In a breaker's drive, two module 2 pinions of 12 teeth, 13 mm wide and with +0.35 profile shift, turn this gear at 66 mm centres; it must reduce 4.5:1. It turns freely on a 35.95 mm journal and takes the shaft along in one direction only, anticlockwise seen from the left, through a pawl that pivots on the shaft's carrier 38 mm from the axis. From the pinions' left face, the pawl lies from -6.6 to -0.6, and its nose reaches in to 22.3 mm from the axis and is cut to suit the gear. The journal has a 38 mm shoulder up to -0.2, and the cam's face at 25 limits the gear on the other side. Torque reaches 60 N m, and the shaft can run ahead fast. 2,000 a year.

The ratio needs 54 teeth. The pinions' +0.35 shift is matched by -0.35 here, which keeps the 66 mm centres. At 60 N m the teeth carry 60/0.054 = 1.1 kN on a 12 mm face. I hob 42CrMo4 and nitride it, which hardens teeth and bore with little distortion.

A collar, 6.6 mm thick and 27 mm in radius, lies in the pawl's plane and has a single notch, so the shaft always picks up at the same angle. The notch's flank is undercut 10 degrees: the load then draws the nose in. Its other side is a ramp, over which the pawl rides when the shaft runs ahead.

The collar is bored to 39 mm to clear the shoulder. On the other side a hub, 44 mm across, reaches to 24.8 mm. It lengthens the bearing and leaves 0.2 mm to the cam.

The model, in build123d:

```python
"""Charging gear. A collar with one notch drives the pawl."""

from math import acos, atan2, cos, degrees, pi, radians, sin, tan
from build123d import *

O = (0, 0)


def polar(centre, radius, angle):
    return (centre[0] + radius * cos(radians(angle)), centre[1] + radius * sin(radians(angle)))


def heading(a, b):
    return degrees(atan2(b[1] - a[1], b[0] - a[0]))


END_PLAY = 0.2
SIDES = (-1, 1)
HUB_D = 36
HUB_SHOULDER_D = 38
CAM_T = 12
GEAR_MODULE, BACKLASH, SHIFT = 2, 0.12, 0.35
GEAR_TEETH = 54
GEAR_X = (-31, -19)
PAWL_R, PAWL_X, RATCHET_R, NOTCH_R, NOTCH_ANGLE, COLLAR_ROOT = 38, -37.6, 27, 22.5, 54, 0.5
NOTCH_CORNER, NOTCH_HOOK = polar(O, NOTCH_R, NOTCH_ANGLE + 0.4), 10  # the flank is undercut by this angle, so that the load draws the pawl in
NOTCH, NOTCH_ROUND = [polar(O, RATCHET_R + 1, 8), NOTCH_CORNER, polar(NOTCH_CORNER, PAWL_R - NOTCH_R, heading(O, NOTCH_CORNER) - NOTCH_HOOK)], 1.5
UP = (Align.CENTER, Align.CENTER, Align.MIN)
DOWN = (Align.CENTER, Align.CENTER, Align.MAX)


def outline(*corners, plane=Plane.XY):
    """A closed outline; a third number rounds that corner."""
    points = [c[:2] for c in corners]
    area = sum(a[0] * b[1] - b[0] * a[1] for a, b in zip(points, points[1:] + points[:1]))
    with BuildSketch() as sketch:
        Polygon(*(points if area > 0 else points[::-1]), align=None)
        for u, v, radius in (c for c in corners if len(c) == 3):
            fillet(sketch.vertices().sort_by_distance((u, v, 0))[0], radius)
    return plane * sketch.sketch


def gear_outline(teeth, shift=0.0):
    """Involute teeth of 20 degrees, one of them on +x."""
    pitch, pressure = GEAR_MODULE * teeth / 2, radians(20)
    base, tip, root = pitch * cos(pressure), pitch + GEAR_MODULE * (1 + shift), pitch - GEAR_MODULE * (1.25 - shift)
    at_base = (pi / 2 + 2 * shift * tan(pressure) - BACKLASH / GEAR_MODULE) / teeth + tan(pressure) - pressure
    start = max(base, root + 0.2)
    flank = [(r, degrees(at_base - tan(acos(base / r)) + acos(base / r))) for r in (start, (start + tip) / 2, tip)]
    with BuildSketch() as sketch:
        with BuildLine():
            for middle in (360 * k / teeth for k in range(teeth)):
                rise, fall = ([polar(O, r, middle + s * half) for r, half in flank] for s in SIDES)
                Line(polar(O, root, middle - flank[0][1]), rise[0])
                ThreePointArc(*rise)
                RadiusArc(rise[2], fall[2], -tip)
                ThreePointArc(*fall[::-1])
                Line(fall[0], polar(O, root, middle + flank[0][1]))
                RadiusArc(polar(O, root, middle + flank[0][1]), polar(O, root, middle + 360 / teeth - flank[0][1]), -root)
        make_face()
    return sketch.sketch


def holes(d, *places, depth=None, plane=Plane.XY):
    """Holes in the piece that is being built, square to the plane."""
    with Locations(plane), Locations(*places):
        Hole(d / 2, depth)


def sharp_edges(part, inside=False):
    """Edges at which two faces meet at more than 30 degrees; all of them, or those in inside corners."""
    normals = {}
    for face in part.faces():
        for edge in face.edges():
            normals.setdefault(edge, []).append(face.normal_at(edge @ 0.5))
    return [edge for edge, (first, *others) in normals.items() if others and first.get_angle(others[0]) > 30
            and (not inside or part.is_inside(edge @ 0.5 + (first - others[0]).normalized() / 20))]


def round_roots(builder, z, radius):
    """Rounds the inside corners that lie at a height in the piece that is being built."""
    fillet([edge for edge in sharp_edges(builder.part, inside=True) if all(abs((edge @ share).Z - z) < 0.001 for share in (0, 0.5))], radius)


ramp, corner, flank = NOTCH
with BuildPart() as gear:
    with BuildSketch():
        Circle(RATCHET_R)
        add(outline(ramp, (*corner, NOTCH_ROUND), flank, polar(O, PAWL_R, heading(O, ramp))), mode=Mode.SUBTRACT)
    extrude(amount=PAWL_X - GEAR_X[0])
    extrude(gear_outline(GEAR_TEETH, -SHIFT), GEAR_X[1] - GEAR_X[0])
    Cylinder(22, -CAM_T / 2 - END_PLAY - GEAR_X[0], align=UP)
    holes(HUB_D, O)
    Cylinder(HUB_SHOULDER_D / 2 + 0.5, GEAR_X[0] - PAWL_X, align=DOWN, mode=Mode.SUBTRACT)
    for face in GEAR_X:
        round_roots(gear, face - GEAR_X[0], COLLAR_ROOT)

result = gear.part
```
